Lab staff open and shut a vacuum valve by cranking this wheel, bare-handed, about eight turns each way. Distances run inward from the end of the nut that it drives.

- Nut: 25 mm diameter, with a flat 1 mm deep over its last 24 mm. The wheel sits on its end.
- Torque needed: 4 N·m from 100 N at the crank handle.
- Handle: 12 mm across its foot, on a screw with an M6 stud 11 mm long.
- Fixed housing: 64 mm outside, ending at 27 mm. A groove of 62 mm diameter at 30 mm holds an O-ring of 2 mm cord, which must rub lightly on the wheel so that the valve stays where it is left.
- An 8 mm indicator rod slides out through the middle. When shut its tip stands 2 mm beyond the nut's end and should be flush with the wheel.
- Room for the wheel: 120 mm diameter.
- 400 a year.

At 100 N, 4 N·m takes a radius of 40 mm, so the handle's M6 thread sits at 41 mm. A 101 mm rim, 10 mm thick, surrounds the handle's foot and stays within the room.

I turn the wheel from 6061-T6 bar and anodise it black. The hub is 74 mm and widens to the rim over a short cone.

The 25.05 mm bore ends in a 2 mm web that rests on the nut's end. This sets the wheel's height and puts its face flush with the indicator, which passes through a 9 mm hole. A radial M6 thread takes a set screw onto the nut's flat.

Underneath, a 65.5 mm skirt, 8 mm deep, reaches over the housing and its O-ring. The gap there is (65.5 − 62)/2 = 1.75 mm, so the 2 mm cord is pinched by 0.25 mm, enough to drag without binding. A 1 mm chamfer leads the ring in.

The model, in OpenSCAD:

```openscad
// Handwheel. z = 0 is the skirt's open end and z runs outward;
// the nut's end, from which the brief measures inward, lies at z = 34.

$fn = 192;

PLAY = 0.05;
HUB_D = 74;
HUB_H = 22;
HUB_EDGE = 2;
RIM_D = 101;
RIM_T = 10;
RIM_EDGE = 1;
DISH = 4;
CRANK_R = 41;
SKIRT_D = 65.5;
SKIRT_H = 8;
HUB_WEB = 2;
SET_SCREW_AT = 15;
NUT_D = 25;
INDICATOR_HOLE = 9;
HANDWHEEL_H = HUB_H + DISH + RIM_T;
eps = 0.01;

module wheel_profile() {
    polygon([
        // hub and rim
        [SKIRT_D / 2 + RIM_EDGE, 0],
        [HUB_D / 2 - HUB_EDGE, 0],
        [HUB_D / 2, HUB_EDGE],
        [HUB_D / 2, HUB_H],
        [RIM_D / 2, HUB_H + DISH],
        [RIM_D / 2, HANDWHEEL_H - RIM_EDGE],
        [RIM_D / 2 - RIM_EDGE, HANDWHEEL_H],
        // indicator hole, nut bore and skirt recess
        [INDICATOR_HOLE / 2, HANDWHEEL_H],
        [INDICATOR_HOLE / 2, HANDWHEEL_H - HUB_WEB],
        [(NUT_D + PLAY) / 2, HANDWHEEL_H - HUB_WEB],
        [(NUT_D + PLAY) / 2, SKIRT_H],
        [SKIRT_D / 2, SKIRT_H],
        [SKIRT_D / 2, RIM_EDGE]
    ]);
}

module wheel() {
    difference() {
        rotate_extrude() wheel_profile();

        // crank hole
        translate([CRANK_R, 0, -eps])
            cylinder(h = HANDWHEEL_H + 2 * eps, d = 6);

        // set screw hole, on the +y side only
        translate([0, 0, SET_SCREW_AT])
            rotate([-90, 0, 0])
                cylinder(h = HUB_D, d = 6);
    }
}

wheel();
```
